One side of a robot's tilting tool hangs on this arm, which also carries the stops for its 90° swing. Take the pivot as origin, with y out from the wrist's middle plane. The shaft is 25 mm thick and ends at y = 33, with a central M6 thread and a 5 mm dowel hole 8 mm toward the tool. Its bearing's inner ring, 32 mm outside, ends at y = 28. The wrist's body ends at y = 33, and a fixed bar lies 40 mm above the pivot. The tool's flange bears on a plane 48 mm in front, with two M5 screws at y = 39, 20 up and down. Two 8 mm pins with heads 10.5 x 1.8 mm stand at 26 forward, 5 up and at 5 back, 26 down. They are struck at y = 52 with up to 1.6 kN, one at a time. The shaft gives 20 N m. 300 a year.

The pins decide the material. Each is held over 8 mm and struck 12 mm from the middle of that hold. The pressure at the hole's edge is 1,600 / 64 + 6 x 19,200 / 512 = 250 MPa. Aluminium 6061 yields near 276 MPa, too close for repeated blows, so I mill the cheek from C45 flat bar and zinc-plate it.

It is 10 mm thick, from y = 34 to 44, 1 mm clear of the body. A 35 mm radius round the pivot passes 5 mm under the fixed bar. The front edge is flat, with two M5 threads for the flange.

A 31 mm boss reaches in to y = 28 and touches only the bearing's inner ring. Its 25.05 mm bore is 5.3 deep, 0.3 more than the shaft enters, so the M6 screw clamps the ring. A dowel carries the torque. The pins' heads sit in 11 mm recesses, 2 deep, on the inner face, where the body keeps them from backing out. Bore, holes and outline are cut in one set-up.

CAD program (OpenSCAD, mm):

```openscad
// Stop cheek.

$fn = 96;
eps = 0.01;

M5_PITCH = 0.8;  // ISO 261
M6_CLEAR = 6.6;  // ISO 273
BEARING_WIDTH = 12;  // 6005
LEAD_IN = 0.5;
JOURNAL_Y = 16;
CLIP_Y = JOURNAL_Y + BEARING_WIDTH;
CHEEK_Y = [34, 44];
CHEEK_R = 35;
CHEEK_BOSS = 31;
CHEEK_BORE = 25.05;
CHEEK_PILOT = 5.3;
CHEEK_DOWEL = [-8, 0];
STOP_R = 26;
STOP_PIN = 8;
ABSORBER_STROKE = 10;
STOP_RISE = ABSORBER_STROKE / 2;  // each pin passes the pivot's level at mid-stroke, so that it pushes along its plunger
STOP_PINS = [[-STOP_R, STOP_RISE], [STOP_RISE, -STOP_R]];
STOP_HEAD_SEAT = [11, 2];
FLAP_X = -48;
FLAP_SCREWS = [for (z = [-20, 20]) [(CHEEK_Y[0] + CHEEK_Y[1]) / 2, z]];

// A cylinder along y, at spot (x, z).
module barrel(d, start, end, spot = [0, 0]) {
    translate([spot[0], start, spot[1]])
        rotate([-90, 0, 0])
            cylinder(d = d, h = end - start);
}

// Blind tapped hole along +z; the drill goes on past the thread.
module blind(d, pitch, depth) {
    r = (d - pitch) / 2;
    bottom = depth + 2.5 * pitch;
    rotate_extrude()
        polygon([[0, -eps], [d / 2, -eps], [d / 2, depth], [r, depth],
                 [r, bottom], [0, bottom + 0.6 * r]]);
}

module plate() {
    translate([0, CHEEK_Y[1], 0])
        rotate([90, 0, 0])
            linear_extrude(CHEEK_Y[1] - CHEEK_Y[0])
                union() {
                    circle(CHEEK_R);
                    translate([FLAP_X, -CHEEK_R])
                        square([-FLAP_X, 2 * CHEEK_R]);
                }
}

module pilot_bore() {
    r = CHEEK_BORE / 2;
    translate([0, CLIP_Y, 0])
        rotate([-90, 0, 0])
            rotate_extrude()
                polygon([[0, -eps], [r + LEAD_IN + eps, -eps], [r, LEAD_IN],
                         [r, CHEEK_PILOT], [0, CHEEK_PILOT]]);
}

module cheek() {
    difference() {
        union() {
            plate();
            barrel(CHEEK_BOSS, CLIP_Y, CHEEK_Y[0] + 1);
        }
        pilot_bore();
        barrel(M6_CLEAR, CLIP_Y - eps, CHEEK_Y[1] + eps);
        barrel(5, CLIP_Y - eps, CHEEK_Y[1] + eps, CHEEK_DOWEL);
        for (s = FLAP_SCREWS)
            translate([FLAP_X, s[0], s[1]])
                rotate([0, 90, 0])
                    blind(5, M5_PITCH, 12);
    }
}

difference() {
    cheek();
    for (spot = STOP_PINS) {
        barrel(STOP_PIN, CHEEK_Y[0] - eps, CHEEK_Y[1] + eps, spot);
        barrel(STOP_HEAD_SEAT[0], CHEEK_Y[0] - eps, CHEEK_Y[0] + STOP_HEAD_SEAT[1], spot);
    }
}
```
